This disc shuts a magnet ring onto an air piston and carries the bumper for the forward stop.

- Datum: its rear face, which bears on the piston's 37.7 mm hub (edge chamfered 0.5 mm).
- The magnet, 49 x 38 x 3, lies around the hub, nominally 0.2 mm below the datum. It must not be loaded.
- Rod: a 12.975 mm stub passes through. The rod's shoulder, 18.5 mm across at its face, bears 2 mm ahead of the datum with 10 kN of preload.
- Bumper: 42 x 30 x 3.5, with a 43 mm bead 1 mm high at its base. It must meet the stop face 5.5 mm ahead of the datum and stay in place by itself.
- Cylinder bore: 50 mm. At the stop, air enters through its wall between 1.5 and 4.5 mm ahead.
- Blows: 6.9 kN through the bumper.
- -10 to 60 °C; 2,000 a year.

A plain round part with a fitted bore is quickest to turn from bar, here 6061-T6. The seat and the reamed 13 mm pilot are cut before parting off.

Stop face and bumper height put the seat's floor 2 mm ahead of the datum. A 2 mm deep seat around it makes the disc 4 mm thick and leaves 1.5 mm of bumper standing out. The bead snaps into an undercut of 43.2 mm behind a 42 mm mouth.

The 2 mm floor overhangs the hub by 2.65 mm under the bumper. The blow presses with 6,900 / 679 = 10 MPa, so bending there is 3 x 10 x 2.65² / 2² = 53 MPa, low for this alloy. The shoulder's preload presses with 10,000 / 115 = 87 MPa.

At 47 mm across, the disc covers most of the magnet's face, yet leaves a 1.5 mm gap to the bore for incoming air.

The model, in CadQuery:

```python
"""Magnet holder."""

import cadquery as cq

STROKE = 25
EDGE = 0.2  # broken edges
RIM = 0.3  # chamfer of the mouth of the bumper's seat
LEAD = 0.5  # chamfers of pilots and turned corners
BODY_L = 62.5
REAR_WALL = 6
SPIGOT_L = 6.5
PISTON_L = 18
PILOT_D = 13  # reamed H7, for the rod's 12.975 mm stub
BUMPER_OD = 42
BUMPER_H = 3.5
BEAD_D, BEAD_H = BUMPER_OD + 1, 1
SEAT_L, UNDERCUT_D, UNDERCUT_W = 2, BEAD_D + 0.2, BEAD_H + 0.2
BUMPER_PROUD = BUMPER_H - SEAT_L
HOLDER_D = 47  # leaves the front air passage open
PISTON_X = REAR_WALL + BUMPER_PROUD
HOLDER_X = PISTON_X + PISTON_L
HOLDER_L = BODY_L - SPIGOT_L - BUMPER_PROUD - STROKE - HOLDER_X


def bumper_seat():
    """The room of a bumper's undercut seat, from z = 0 downward."""
    return (
        cq.Workplane("XZ")
        .polyline([
            (0, 0),
            (0, -SEAT_L),
            (UNDERCUT_D / 2, -SEAT_L),
            (UNDERCUT_D / 2, UNDERCUT_W - SEAT_L),
            (BUMPER_OD / 2, UNDERCUT_W - SEAT_L),
            (BUMPER_OD / 2, -RIM),
            (BUMPER_OD / 2 + RIM, 0),
        ])
        .close()
        .revolve(360, (0, 0, 0), (0, 1, 0))
    )


holder = (
    cq.Workplane("XY")
    .circle(HOLDER_D / 2)
    .extrude(HOLDER_L)
    .faces(">Z").edges().chamfer(LEAD)
    .cut(bumper_seat().translate((0, 0, HOLDER_L)))
    .faces("<Z").workplane().hole(PILOT_D)
)
# the pilot's mouth in the floor of the seat
holder = holder.edges(cq.selectors.RadiusNthSelector(0)).edges(">Z").chamfer(LEAD)
holder = holder.faces("<Z").edges().chamfer(EDGE)

result = holder
```
